- Carries and turns the disc of a DN150 valve. Heights from the pipe axis, up positive.
- Disc: 17 mm bore from -72.5 to -50; 36 internal splines, module 0.5, from -46 to -21; 20 mm bore from there to 72.5.
- Bushes: 17 bore, -103.5 to -83.5; 20 bore, 84.5 to 114.5 and 172 to 202. The hole below is blind at -108.
- Two 16 × 2 O-rings seal inside the top bush.
- A 2 mm plate with a 16.5 mm slot, lying at 202.5, must keep the stem from rising or falling.
- Drives: 14 mm square sockets, seated as low as 210; the stem's top is at 247.
- It is put in from above, last.
- Loads: 28 kN across the disc; 119 Nm.
- With the drive off, the disc's direction must be visible.
- 5,000 a year, largely sheltered from the water.

Bending decides the material. The foot bush takes about 14.6 kN, 21 mm beyond the disc's end. On a 16.95 mm foot that is 14,600 × 21 / 478 = 640 MPa. I use 420 stainless at 32 HRC, which yields at about 800 MPa, turned from bar with ground journals.

Diameters step down towards the foot, so the stem enters from above: 19.95 mm shank, 19.5 mm over the splines, 16.95 mm foot. A waist above the splines lets the hob run out.

The square is milled over 38.5 mm, to just below the lowest drive seat. At 119 Nm it sees 211 MPa of shear, the highest torsion in the stem, so its root has a 1.5 mm fillet.

The O-ring grooves are 16.7 mm across, which squeezes the 2 mm cord to 1.65. A 16 mm groove, 2.2 mm wide, takes the retaining plate. A slot across the top lies parallel to the disc.

The part in CadQuery (millimetres):

```python
"""Stem."""

from math import acos, cos, degrees, pi, radians, sin, tan
import cadquery as cq

TOP = 210
RECESS_H = 3
POCKET_H = 4.5
STEM_D, FOOT_D, PLAY = 20, 17, 0.05
STEM_END, WAIST_L = -105.5, 12  # the hob runs out in the waist
SPLINES, SPLINE_MODULE, SPLINE_SHIFT, SPLINE_PLAY = 36, 0.5, 0.5, 0.08  # they drive the disc
SPLINE_R = SPLINE_MODULE * (SPLINES / 2 + SPLINE_SHIFT)
DRIVE_LOW = -46
DRIVE_TOP = -21
HEAD_SQUARE, HEAD_D, HEAD_L, HEAD_OUT = 14, 18, 38.5, 19  # ISO 5211 square 14, down to the body's face
HEAD_FILLET, HEAD_CHAMFER, MARK_W, MARK_DEPTH = 1.5, 1, 2, 0.8
GLAND_D, GLAND_W, GLAND_Z = 16.7, 2.7, (181, 191)  # O-ring grooves in the stem
RETAINER_T = 2
GROOVE_D = 16
SPACER_H = 18
PRESSURE_ANGLE = 20
STEM_TOP = TOP + SPACER_H + HEAD_OUT
POCKET_Z = TOP - RECESS_H - POCKET_H


def polar(r, angle):
    return r * cos(radians(angle)), r * sin(radians(angle))


def turned(*profile):
    """A solid of revolution about z, from (radius, z) corners."""
    return cq.Workplane("XZ").polyline(profile).close().revolve(360, (0, 0, 0), (0, 1, 0))


def spline_outline(root, tip, play=0.0):
    """The corners of the involute splines; root and tip in modules from their middle circle."""
    angle = radians(PRESSURE_ANGLE)
    pitch_r, flank = SPLINES * SPLINE_MODULE / 2, []
    thickness = SPLINE_MODULE * (pi / 2 + 2 * SPLINE_SHIFT * tan(angle)) - play
    for r in (SPLINE_R - root * SPLINE_MODULE, SPLINE_R, SPLINE_R + tip * SPLINE_MODULE):
        roll = acos(pitch_r * cos(angle) / r)
        flank.append((r, degrees(thickness / (2 * pitch_r) + tan(angle) - angle - tan(roll) + roll)))
    return [polar(r, (k + 0.5) * 360 / SPLINES - side * half) for k in range(SPLINES) for side in (1, -1) for r, half in flank[::side]]


def stem_profile():
    """(radius, z) of the foot, the drive and the head, with lead-ins for the seals."""
    foot, drive, shank, head = (FOOT_D - PLAY) / 2, SPLINE_R + SPLINE_MODULE, (STEM_D - PLAY) / 2, HEAD_D / 2
    return ([(foot - 1, STEM_END), (foot, STEM_END + 2), (foot, DRIVE_LOW - 2)],
            [(drive, DRIVE_LOW + 1), (drive, DRIVE_TOP), (foot, DRIVE_TOP + 3), (foot, DRIVE_TOP + WAIST_L), (shank, DRIVE_TOP + WAIST_L + 4)],
            [(shank, STEM_TOP - HEAD_L - 2), (head, STEM_TOP - HEAD_L - 0.3), (head, STEM_TOP - HEAD_CHAMFER), (head - HEAD_CHAMFER, STEM_TOP)])


STEM_GROOVES = [(GROOVE_D, POCKET_Z - 0.1, RETAINER_T + 0.2), *[(GLAND_D, z - GLAND_W / 2, GLAND_W) for z in GLAND_Z]]


def make_ring(bore, outside, length):
    # What is cut away for a groove; the bore is the diameter left at its floor
    return turned((bore / 2, 0), (outside / 2, 0), (outside / 2, length), (bore / 2, length))


foot, drive, head = stem_profile()
x, low = (HEAD_SQUARE - PLAY) / 2, STEM_TOP - HEAD_L
flats = (  # what is milled away round the square
    cq.Workplane("XZ")
    .moveTo(x + HEAD_FILLET, low)
    .lineTo(STEM_D, low)
    .lineTo(STEM_D, STEM_TOP)
    .lineTo(x - HEAD_CHAMFER, STEM_TOP)
    .lineTo(x, STEM_TOP - HEAD_CHAMFER)
    .lineTo(x, low + HEAD_FILLET)
    .tangentArcPoint((x + HEAD_FILLET, low), relative=False)
    .close()
    .extrude(STEM_D / 2, both=True)
)
spline_gaps = (
    cq.Workplane("XY", origin=(0, 0, foot[-1][1]))
    .circle(STEM_D)
    .polyline(spline_outline(1.25, 1.1, SPLINE_PLAY))
    .close()
    .extrude(drive[2][1] - foot[-1][1])
)

stem = turned((0, STEM_END), *foot, *drive, *head, (0, STEM_TOP)).cut(spline_gaps)
for angle in (0, 90, 180, 270):
    stem = stem.cut(flats.rotate((0, 0, 0), (0, 0, 1), angle))
for d, z, width in STEM_GROOVES:
    stem = stem.cut(make_ring(d, STEM_D + 1, width).translate((0, 0, z)))
# a groove that lies as the disc does
mark = cq.Workplane("XY", origin=(0, 0, STEM_TOP)).rect(STEM_D, MARK_W).extrude(-MARK_DEPTH)
stem = stem.cut(mark)

result = stem
```
